Two of these blades hold a model helicopter's heading. They spin at 8,870 rpm, and are the first thing to break in a bad landing.

- Held in a fork with a 5.04 mm gap by a 3 mm bolt, 36 mm from the rotor's axis. The fork's bottom lies 10 mm inward of the bolt.
- The blade must fold by at least 90° about the bolt.
- Together the two give up to 15.9 N of thrust, and work in both directions, at +35° to −25° of pitch.
- Nothing may reach beyond 165 mm from the rotor's axis, where a main rotor blade could pass if it flexes down.
- Both blades of a pair must weigh the same.
- Outdoors, 0 to 35 °C.
- 3,000 a year, plus spares.

Matched, cheap and replaceable points to moulding: PA6-GF30, gated at the root. Blades from one mould weigh nearly the same.

The tip is 105 mm from the bolt, so the rotor's radius is 141 mm. With a chord of about 25 mm, 15.9 N needs a mean lift coefficient of about 0.7, which leaves some reserve before stall. The section is symmetric, as thrust goes both ways. It thins from 3.4 to 2.8 mm toward the tip, and a 0.8 mm land at the trailing edge lets the mould part there.

The root is flat, 5 mm thick, with a 3.1 mm hole. It reaches only 6.5 mm behind the bolt, so it clears the fork's bottom as the blade folds.

At about 8.6 g, the blade pulls 0.0086 × 929² × 0.082 = 609 N. On the bolt this is 609 / (3 × 5) = 41 MPa.

The model, in build123d:

```python
"""Tail blade. The origin is the middle of the bolt hole, 36 mm from the rotor's axis; x runs to the tip, and the leading edge is toward +y."""

import math
from build123d import *

CLOSE_M3 = 3.1
TAIL_BLADE = [[(-6.5, -1.5, 1.5, 5.1, 1), (-5.5, -3.6, 3.6, 5.2, 1), (-3.2, -5.7, 5.7, 5.2, 1), (0, -6.5, 6.5, 5.2, 1)],
              [(0, -6.5, 6.5, 5.2, 1), (8, -7, 6.8, 5.1, 1), (16, -11.5, 7, 4.4, 0.4), (24, -17, 7, 3.7, 0.1), (32, -19, 7, 3.4, 0)],
              [(32, -19, 7, 3.4, 0), (98, -17, 7, 2.8, 0)],
              [(98, -17, 7, 2.8, 0), (105, -16.8, -9, 1.4, 0)]]
TAIL_ROOT_T = 5


def sin(angle):
    return math.sin(math.radians(angle))


def cos(angle):
    return math.cos(math.radians(angle))


def upward(wire):
    face = Face(wire)
    return face if face.normal_at().Z > 0 else -face


def outline(points):
    """A face through corners (x, y) or (x, y, radius)."""
    corners = []
    for before, p, after in zip([points[-1], *points], points, [*points[1:], points[0]]):
        v, radius = Vector(*p[:2]), p[2] if len(p) > 2 else 0
        a, b = (Vector(*before[:2]) - v).normalized(), (Vector(*after[:2]) - v).normalized()
        half = a.get_angle(b) / 2
        reach = radius * cos(half) / sin(half) if radius else 0
        corners.append((v + a * reach, v + (a + b).normalized() * (radius / sin(half) - radius) if radius else None, v + b * reach))
    edges = []
    for (start, middle, end), following in zip(corners, [*corners[1:], corners[0]]):
        if middle is not None:
            edges.append(Edge.make_three_point_arc(start, middle, end))
        if (following[0] - end).length > 1e-6:
            edges.append(Edge.make_line(end, following[0]))
    return upward(Wire(edges))


def oblong(x0, x1, y0, y1, radius=0):
    return outline([(x0, y0, radius), (x1, y0, radius), (x1, y1, radius), (x0, y1, radius)])


def boss(face, start, end, draft=0, plane=Plane.XY, mode=Mode.ADD):
    """Extrudes a face, or a list of them, between two heights; with draft it narrows toward the end."""
    solids = [extrude(f, abs(end - start), dir=(0, 0, 1), taper=draft, mode=Mode.PRIVATE) for f in (face if isinstance(face, list) else [face])]
    add([plane * Pos(0, 0, start) * (s if end > start else s.mirror(Plane.XY)) for s in solids], mode=mode)


def pocket(face, start, end, draft=0, plane=Plane.XY):
    boss(face, start, end, draft, plane, Mode.SUBTRACT)


def aerofoil(x, front, back, thickness, square):
    """A symmetric section across the span, from NACA 00xx (square 0) to a rounded bar (square 1), with a 0.8 land at the trailing edge."""
    upper = []
    for k in range(1, 15):
        s = (1 - cos(180 * k / 14)) / 2
        naca = 10 * (0.2969 * math.sqrt(s) - 0.126 * s - 0.3516 * s ** 2 + 0.2843 * s ** 3 - 0.1036 * s ** 4)
        bar = (1 - abs(2 * s - 1) ** 4) ** 0.36
        upper.append((front + (back - front) * s, 0.4 * s + (thickness / 2 - 0.15) * (naca + (bar - naca) * square) * (k < 14)))
    points = [*((x, y, z) for y, z in upper[::-1]), (x, front, 0), *((x, y, -z) for y, z in upper)]
    return Wire([Edge.make_spline(points, parameters=list(range(len(points)))), Edge.make_line(points[-1], points[0])])


def wing(runs, root, way=1):
    """Lofts a blade, and flattens its root. way -1 has the leading edge toward +y."""
    for run in runs:
        add(Solid.make_loft([aerofoil(x, *(a, b)[::way], t, square) for x, a, b, t, square in run]))
    for side in (1, -1):
        pocket(oblong(-30, 60, -30, 30), side * root / 2, side * root)


with BuildPart() as blade:
    wing(TAIL_BLADE, TAIL_ROOT_T, -1)
    Hole(CLOSE_M3 / 2)

result = blade.part
```
